A belt-driven slide has a toothed pulley at each end. One is driven by a gearbox and the other idles, and one shaft design must serve both, so 400 a year are needed for 200 machines. Datum: the middle of the pulley.

- Pulley: 29 mm wide, bore 25.02 mm, with a keyway for a standard 8 x 7 x 22 mm key.
- Spacers: 2 mm thick, on both sides of the pulley.
- Bearings: two 6005 (bore 25 mm, 12 wide), from 16.5 to 28.5 mm on each side. Their inner rings must not creep.
- Gearbox shaft: 14 mm in diameter with a 5 mm key. It enters from one end and stops 3 mm past the middle. The gearbox's pilot ends 29 mm from the middle.
- Torque: 17 N m at the peak, reversing. Belt load on the shaft: 1.2 kN.

A hollow shaft slips over the gearbox's own shaft and needs no coupling, and the idling end simply leaves the bore empty. It is 57 mm long, just enough for pulley, spacers and both bearings, and stays 0.5 mm short of the gearbox.

The two keyways lie on opposite sides. The outer one leaves only 1.5 mm of wall over the 14 mm bore. The inner one reaches 9.3 mm from the axis and the outer one's floor lies at 8.5 mm, so on the same side they would break into each other.

At 17 N m the pulley's key pushes with 1.4 kN, about 25 MPa on its flank, and the gearbox's key with 2.4 kN, about 45 MPa. C45 carries that without hardening.

Outside and bore are turned in one chucking, so they run true to each other. The inner keyway is broached and the outer one milled. Then the outside is ground to 25.01 mm, a light press in the bearings. For this the shaft sits on a mandrel in its bore, or the grinding would undo the true running.

CAD program (CadQuery, mm):

```python
"""Pulley shaft."""

import cadquery as cq

LEAD_IN = 0.5

REACH_PULLEY_W = 29
REACH_SPACER = 2
REACH_BEARING_Y = REACH_PULLEY_W / 2 + REACH_SPACER
SHAFT_HALF = REACH_BEARING_Y + 12
SHAFT_D = 25.01


def ring(outside, bore, width, edge=0.0):
    part = cq.Workplane("XY").circle(outside / 2).circle(bore / 2).extrude(width)
    if edge:
        part = part.edges("%CIRCLE").chamfer(edge)
    return part


shaft = ring(SHAFT_D, 14, 2 * SHAFT_HALF, LEAD_IN).translate((0, 0, -SHAFT_HALF))  # k5 in the bearings

# DIN 6885 keyways
bore_keyway = cq.Workplane("XY").box(
    9.3, 5, 2 * SHAFT_HALF, centered=(False, True, True)
).translate((-9.3, 0, 0))
outer_keyway = cq.Workplane("YZ").workplane(offset=8.5).slot2D(22, 8, 90).extrude(5)

result = shaft.cut(bore_keyway).cut(outer_keyway)
```
